The rotor shaft of a 3.8 kW servo motor turns at up to 8,000 rpm and passes 100 Nm at peak, with a belt pull of 1,150 N at the middle of its output end. Zero is the shoulder behind that end, counted rearward. The customer's hub needs 24 k6 over 50 mm, an 8 x 7 x 40 mm key and an M8 centre thread. The front bearing has a 30 mm bore, is 16 mm wide, begins at 11 mm and is held by a 1.5 mm circlip on each side. The shield in front of it has a 30.6 mm hole. The rotor core has a 35 mm bore from 69 to 209 mm and is pushed on from the rear. The rear bearing, 25 mm bore and 15 mm wide, begins at 284 mm. A resolver rotor with a 9.52 mm bore sits from 304.3 to 320.4 mm under an M5 screw. 2,500 a year.

C45 bar is turned against a tailstock centre, and the seats are then ground in one holding so that bearings, core and output end run true to each other.

The diameters follow the order of fitting. From the front they rise from 24 through 30 and 34 to a 39 mm collar at the core's front face. Behind it they fall from 35.08 through 32 and 25 to 20 and 9.5 mm, so everything behind the collar goes on from the rear. The core seat has 0.08 mm of interference and a knurl; the bearing seats have 0.01 mm.

The highest nominal stress lies at the keyway's inner end: 41 MPa of shear from 100 Nm and 19 MPa of bending from the belt, 73 MPa combined, which C45 bears easily. The circlip grooves are 28.6 mm across. The rear pin ends 0.6 mm short of the resolver rotor, so the screw clamps the rotor and not the shaft's end.

CAD program (CadQuery, mm):

```python
"""Shaft. The core seat's straight knurl is left undrawn"""

import math
import cadquery as cq

LUG_T = 19
LEAD_IN = 0.5
FRONT_BEARING, FRONT_BEARING_AT = (30, 62, 16), 11
REAR_BEARING, REAR_BEARING_AT = (25, 52, 15), 284
CLIP_GROOVE_D = 28.6
CLIP_GROOVE_W = 1.6
HOUSING_AT = LUG_T
HOUSING_L = 268
STACK_AT, SHEET, SHEETS = 69, 0.5, 280
STACK_L = SHEET * SHEETS
ROTOR_BORE = 35
SHAFT_END_D, SHAFT_END_L = 24, 50
KEY_W, KEY_H, KEY_L, KEY_DEPTH, KEY_AT = 8, 7, 40, 4, -27
END_CENTRE = (8, 19, 25, 13)  # thread, its depth, depth drilled, mouth of the centre
SEAT_FIT, CORE_FIT, KEY_FIT = 0.01, 0.08, 0.03  # interference: bearings k5, the core on its knurled seat, keyway P9
SHAFT_FREE_D, SHAFT_FREE_AT, COLLAR_D, COLLAR_L = 34, 31, 39, 10
SHAFT_REAR_D, SHAFT_NECK_D, PIN_D, PIN_CENTRE = 32, 20, 9.5, (5, 12, 15, 6.5)
SHIELD_AT = HOUSING_AT + HOUSING_L
SHIELD_L = 18
HOOD_AT = SHIELD_AT + SHIELD_L
PLATFORM_H = 2
RESOLVER_L = 16.1
RESOLVER_LAND = 3
CLAW_PRESS = 0.3
RESOLVER_SEAT = RESOLVER_LAND - CLAW_PRESS
RESOLVER_AT = HOOD_AT + PLATFORM_H - RESOLVER_SEAT
SHAFT_REAR_END = RESOLVER_AT + RESOLVER_L - 0.6
TAP_DRILL = {2.5: 2.05, 3: 2.5, 4: 3.3, 5: 4.2, 8: 6.8, 12: 10.5, 16: 14.5, 20: 18.5}


def lean(angle, depth):
    return depth * math.tan(math.radians(angle))


def section(*corners):
    """Half the section of a round piece, through corners (radius, z)."""
    return cq.Workplane("XZ").polyline(corners).close()


def blind_thread(size, thread, drilled):
    """The room of a tapped blind hole, from its mouth at z = 0 down to the drill's point."""
    core = TAP_DRILL[size] / 2
    return section((0, 0), (size / 2, 0), (size / 2, -thread), (core, -thread), (core, -drilled), (0, -drilled - lean(20, core))).revolve()


CLIP_GROOVES = [FRONT_BEARING_AT - CLIP_GROOVE_W, FRONT_BEARING_AT + FRONT_BEARING[2]]
SHAFT_STEPS = [
    (SHAFT_END_D + SEAT_FIT, 0),
    (FRONT_BEARING[0] + SEAT_FIT, SHAFT_FREE_AT),
    (SHAFT_FREE_D, STACK_AT - COLLAR_L),
    (COLLAR_D, STACK_AT),
    (ROTOR_BORE + CORE_FIT, STACK_AT + STACK_L + 2),
    (SHAFT_REAR_D, REAR_BEARING_AT),
    (REAR_BEARING[0] + SEAT_FIT, REAR_BEARING_AT + REAR_BEARING[2] + 1),
    (SHAFT_NECK_D, RESOLVER_AT),
    (PIN_D, SHAFT_REAR_END),
]
END_CHAMFER = 1.2


def shaft_corners():
    """The shaft's outline, with a lead-in wherever something is pushed on."""
    corners, start = [], -SHAFT_END_L
    for d, end in SHAFT_STEPS:
        r, first = d / 2, END_CHAMFER if start < 0 else LEAD_IN
        before = [(r - first, start), (r, start + first)] if start < STACK_AT else [(r, start)]
        corners += before + ([(r, end - LEAD_IN), (r - LEAD_IN, end)] if end > STACK_AT else [(r, end)])
        start = end
    return corners


shaft = section((0, -SHAFT_END_L), *shaft_corners(), (0, SHAFT_REAR_END)).revolve()

for start in CLIP_GROOVES:
    groove = cq.Workplane("XY", origin=(0, 0, start)).circle(20).circle(CLIP_GROOVE_D / 2).extrude(CLIP_GROOVE_W)
    shaft = shaft.cut(groove)

for end, turn, (*thread, sink) in ((-SHAFT_END_L, 180, END_CENTRE), (SHAFT_REAR_END, 0, PIN_CENTRE)):
    centre = section((0, 0), (sink / 2, 0), (0, -lean(60, sink / 2))).revolve()  # 60 degree centre
    for tool in (blind_thread(*thread), centre):
        shaft = shaft.cut(tool.rotate((0, 0, 0), (1, 0, 0), turn).translate((0, 0, end)))

keyway = (
    cq.Workplane("ZX", origin=(0, SHAFT_END_D / 2 - KEY_DEPTH, KEY_AT))
    .slot2D(KEY_L, KEY_W - KEY_FIT)
    .extrude(KEY_H)
)
shaft = shaft.cut(keyway)

result = shaft
```
